- Closes one end of a carrier's welded deck frame, 1,220 mm wide and 100 high.
- Datum: middle of the deck's end face, at mid height; y across, z up.
- Side tubes, 50 x 100, end 50 mm inboard of the face at y = ±493. The deck's corner pieces have 50 mm flanges and meet this part at 45° at y = ±610.
- Upright 6 mm plates bear on it from inside at y = ±100, ±235, ±370 and ±515.
- Two sliding legs, 40 x 70, pass at y = ±443, from z = -30 to 40.
- A lock bracket passes in the middle. It is 150 mm wide at its foot, which stays 20 mm outside the face, and 60 mm wide at the face. Its pin is lifted out upward by a 26 mm knob, 3 mm outside the face.
- Deck plate screws: M6 inserts, 9 mm body, at y = 0 and ±297, 34 mm inboard.
- 4.45 kN on any one spot, corners included. 120 a year.

The end has to take a pallet's foot and still let three sliding parts through. A channel does both: its web closes the end, and its 50 mm flanges reach back to the side tubes. It is laser-cut from 3 mm S235 and folded with 5 mm inside the bends, so all openings come with the blank.

The leg openings are 46 mm wide and the middle one 156, which leaves 3 mm beside each leg and 48 beside the lock bracket, with room for fingers at the knob. They start 31 mm below mid height and run out through the top bend, 11 mm into the flange. So the knob can be lifted straight up.

The flanges are mitred at both ends, while the web runs on full length between the bends to meet the corner piece. With the upright plates behind the web, a load on a corner is estimated to give 195 MPa, of 235. That is the smallest margin here, and is to be load-tested.

The part in build123d (millimetres):

```python
"""End channel. x runs across the deck (the brief's y), y inward from its end face, z up."""

from functools import cache
from build123d import *

DECK_X, DECK_Y = 737, 610  # half length and half width
FRAME_Z, FRAME_H, FRAME_W = 440, 100, 50  # underside; section of tubes and channels
FRAME_MID = FRAME_Z + FRAME_H / 2
CHANNEL_T, CHANNEL_R = 3, 5
SIDE_Y = 518  # outer face of the side tubes
RIVET_D = 9
END_SCREW_X, END_SCREW_YS = 703, (-297, 0, 297)
LEG_Y = SIDE_Y - 1.5 * FRAME_W
LEG_WINDOW, LOCK_WINDOW, WINDOW_Z = 46, 156, 459


def outline(corners, radius=0):
    """A closed outline through corners, with all of them rounded."""
    with BuildSketch() as sketch:
        with BuildLine():
            Polyline(*corners, close=True)
        make_face()
        if radius:
            fillet(sketch.vertices(), radius)
    return sketch.sketch


def circles(points, diameter):
    with BuildSketch() as sketch:
        with Locations(*points):
            Circle(diameter / 2)
    return sketch.sketch


def folded(corners, thickness, radius):
    """Section of a folded sheet. The corners are those of its outside, and every bend turns left."""
    points = [Vector(c) for c in corners]
    normals = [Vector(0, 0, 1).cross(b - a).normalized() for a, b in zip(points, points[1:])]
    shifts = [normals[0], *[(a + b) / (1 + a.dot(b)) for a, b in zip(normals, normals[1:])], normals[-1]]
    inside = [p + s * thickness for p, s in zip(points, shifts)]
    with BuildSketch() as sketch:
        with BuildLine():
            FilletPolyline(*points, radius=radius + thickness)
            FilletPolyline(*inside, radius=radius)
            Line(points[0], inside[0])
            Line(points[-1], inside[-1])
        make_face()
    return sketch.sketch


def channel(top, bottom, height, thickness, radius):
    """A channel's section across x: the web's outer face on y = 0, flanges toward +y."""
    return Plane.YZ * folded([(top, height / 2), (0, height / 2), (0, -height / 2), (bottom, -height / 2)], thickness, radius)


def mitre(x, way):
    """Plan of what a channel's flanges lose at a mitred corner, whose outside lies at x."""
    bend = CHANNEL_T + CHANNEL_R
    return outline([(x, -1), (x - way * bend, -1), (x - way * bend, bend), (x - way * FRAME_W, FRAME_W), (x, FRAME_W)])


MITRE_TAB = FRAME_H / 2 - CHANNEL_T - CHANNEL_R - 2  # half height of the web where it runs past the bends


@cache
def make_end_channel():
    with BuildPart() as part:
        extrude(channel(FRAME_W, FRAME_W, FRAME_H, CHANNEL_T, CHANNEL_R), DECK_Y, both=True)
        for way in (-1, 1):
            for up in (-1, 1):
                extrude(Pos(0, 0, up * MITRE_TAB) * mitre(way * DECK_Y, way), FRAME_H, dir=(0, 0, up), mode=Mode.SUBTRACT)
        # Openings for the sliding legs and their lock run right through the top bend.
        with BuildSketch(Plane.XY.offset(WINDOW_Z - FRAME_MID)):
            with Locations((-LEG_Y, 0), (LEG_Y, 0)):
                Rectangle(LEG_WINDOW, 22)
            Rectangle(LOCK_WINDOW, 22)
        extrude(amount=FRAME_H, mode=Mode.SUBTRACT)
        extrude(circles([(y, DECK_X - END_SCREW_X) for y in END_SCREW_YS], RIVET_D), FRAME_H, mode=Mode.SUBTRACT)
    return part.part


result = make_end_channel()
```
